Design the right wall of a floor robot's frame, 500 a year, with its inner face at y 186; x runs aft from the axle, z up from the floor, y out from the middle. It joins a bulkhead at x -128, an outrigger at x -94, a shelf at z 268, a hopper rail at z 160 and, from x 160 aft, a castor pad with its top at z 84; it carries a 26 mm shaft boss at x/z -105/122, a 12 mm stop pin at -45/138, M6 spring-tower screws at x -1, 27 and 55, z 283, and a deck at z 457 with M4 screws at y 205, x -90, 65 and 225. Spring and castor push up with 255 and 300 N; wheel screws sweep through within x ±24 up to z 121, and hands or cables pass at x/z -48/345, -51/203, 20/234 and 32/372.

One bent plate can join all these points, so I cut it by laser from 3 mm S235, which welds well and needs no tooling. The top edge turns outward into a flange 28 mm wide from the inner face, with holes for three M4 clinch nuts under the deck. The rear edge turns outward too, from z 84 to 330, and stiffens the wall above the castor.

The lower edge runs at z 100, slopes down to the castor pad's level from x 144 to 160 and rises to z 124 over the axle, 3 mm clear of the wheel screws at full travel. Holes for boss and pin are 0.2 mm over size, so both drop in before welding. Windows with 12 mm corners open the wall at the four places where hands or cables pass; two more lie further aft. The strip at the shelf's height stays whole, so the shelf's weld isn't interrupted.

The part in FreeCAD (millimetres):

```python
"""Right side plate."""

import FreeCAD as App
import Part
from FreeCAD import Vector

SIDES = (-1, 1)
CLEAR = {3: 3.4, 4: 4.5, 5: 5.5, 6: 6.6, 8: 9}  # ISO 273 clearance holes
CLINCH = {4: (5.4, 7.9, 2), 5: (6.4, 8.7, 2), 6: (8.7, 11, 4)}  # hole, body and height of self-clinching nuts
NUT_HOLE = {d: sizes[0] for d, sizes in CLINCH.items()}
PLATE = 3
PLAY = 0.2  # of a tube or boss in a laser-cut hole
DECK_Z = 460
EAVE_Z = DECK_Z - PLATE
HATCH_AT = (12.5, 351)
FRAME_Y, FRAME_X, FRAME_Z = 186, (-128, 250), 100  # inner faces of the side plates
FLOOR_T = 4
EAVE_W, TAIL_FLANGE = 28, (30, 330)  # top flanges; width and top of the flanges over the rear castors
DECK_SCREWS = [(x, side * 205) for x in (-90, 65, 225) for side in SIDES] + [(-146, side * 110) for side in SIDES]
SIDE_WINDOWS = [((-65, 372), (70, 110)), ((-50, 203), (80, 78)), ((37, 212), (66, 76)),  # cables, the belt's motor and the lift pin are reached here
                ((160, 362), (130, 130)), ((155, 215), (120, 70))]  # in the left wall, the fuses are reached through the upper one
DRIVER_WINDOW = ((32, 372), (88, 110))  # on the right; the drivers' plugs are reached here
WINDOW_R = 12
PAD = [(160, 164), (240, 164), (276, 184), (276, 204), (238, 235), (160, 235)]  # outline of the castor pads
PIVOT = (-105, 122)
BUMP_AT = (-45, 138)
STOP_PIN_D = 12
SPRING_X = 27
TOWER_SCREWS = [(SPRING_X + x, 283) for x in (-28, 0, 28)]
REAR_CASTOR = dict(x=200, wheel=63, tread=26, high=80, trail=22, turn=96)
FRAME_BOSS_D = 26
SERVICE_SCREWS, SERVICE_WINDOW = [(HATCH_AT[0] + x, 400) for x in (-20, 20)], (56, 32)

CUT_Y, CUT_T = FRAME_Y - PLATE, 3 * PLATE  # start and length of the cuts through the wall


def outline(points):
    """A cutter through the wall, from points in x and z."""
    corners = [Vector(x, CUT_Y, z) for x, z in points]
    return Part.Face(Part.makePolygon(corners + corners[:1])).extrude(Vector(0, CUT_T, 0))


def panel(size, radius, centre):
    """A cutter for a window with rounded corners."""
    (w, h), (x, z) = size, centre
    box = Part.makeBox(w, CUT_T, h, Vector(x - w / 2, CUT_Y, z - h / 2))
    return box.makeFillet(radius, [e for e in box.Edges if e.BoundBox.YLength > PLATE])


def strip(start, corner, stop, t):
    """The section of a sheet with one square bend, along its centre line; the inside radius is one thickness."""
    u = (start - corner).normalize()
    v = (stop - corner).normalize()
    centre = corner + (u + v) * (1.5 * t)
    middle = (u + v).normalize()
    a, b = start - v * (t / 2), centre - v * (2 * t)
    c, d = centre - u * (2 * t), stop - u * (t / 2)
    e, f = stop + u * (t / 2), centre - u * t
    g, h = centre - v * t, start + v * (t / 2)
    edges = [
        Part.LineSegment(a, b),
        Part.Arc(b, centre - middle * (2 * t), c),
        Part.LineSegment(c, d),
        Part.LineSegment(d, e),
        Part.LineSegment(e, f),
        Part.Arc(f, centre - middle * t, g),
        Part.LineSegment(g, h),
        Part.LineSegment(h, a),
    ]
    return Part.Face(Part.Wire([edge.toShape() for edge in edges]))


def drill(spots, d):
    """Cutters for holes through the wall."""
    return [Part.makeCylinder(d / 2, CUT_T, Vector(x, CUT_Y, z), Vector(0, 1, 0)) for x, z in spots]


service = False

y, top, pad, end = FRAME_Y + PLATE / 2, EAVE_Z - PLATE / 2, REAR_CASTOR["high"] + FLOOR_T, FRAME_X[1] - PLATE / 2
x = FRAME_X[0]
wall = strip(Vector(x, y, pad), Vector(x, y, top), Vector(x, FRAME_Y + EAVE_W, top), PLATE)
wall = wall.extrude(Vector(end - 2 * PLATE - x, 0, 0))
tail = strip(Vector(end - 3 * PLATE, y, pad), Vector(end, y, pad), Vector(end, FRAME_Y + TAIL_FLANGE[0], pad), PLATE)
tail = tail.extrude(Vector(0, 0, TAIL_FLANGE[1] - pad))
plate = wall.fuse(tail).removeSplitter()

cuts = [outline([(FRAME_X[0], pad), (FRAME_X[0], FRAME_Z), (-44, FRAME_Z), (-28, 124), (28, 124), (44, FRAME_Z), (PAD[0][0] - 16, FRAME_Z), (PAD[0][0], pad)])]
for centre, size in SIDE_WINDOWS:
    cuts.append(panel(size, WINDOW_R, centre))
cuts += drill([PIVOT], FRAME_BOSS_D + PLAY)
cuts += drill([BUMP_AT], STOP_PIN_D + PLAY)
cuts += drill(TOWER_SCREWS, CLEAR[6])
if service:
    cuts += drill(SERVICE_SCREWS, NUT_HOLE[4])
    cuts.append(panel(SERVICE_WINDOW, WINDOW_R, HATCH_AT))
else:
    cuts.append(panel(DRIVER_WINDOW[1], WINDOW_R, DRIVER_WINDOW[0]))
for screw_x, screw_y in DECK_SCREWS[1:-2:2]:
    cuts.append(Part.makeCylinder(NUT_HOLE[4] / 2, 3 * PLATE, Vector(screw_x, screw_y, EAVE_Z - 2 * PLATE)))

result = plate.cut(cuts).removeSplitter()
Part.show(result)
```
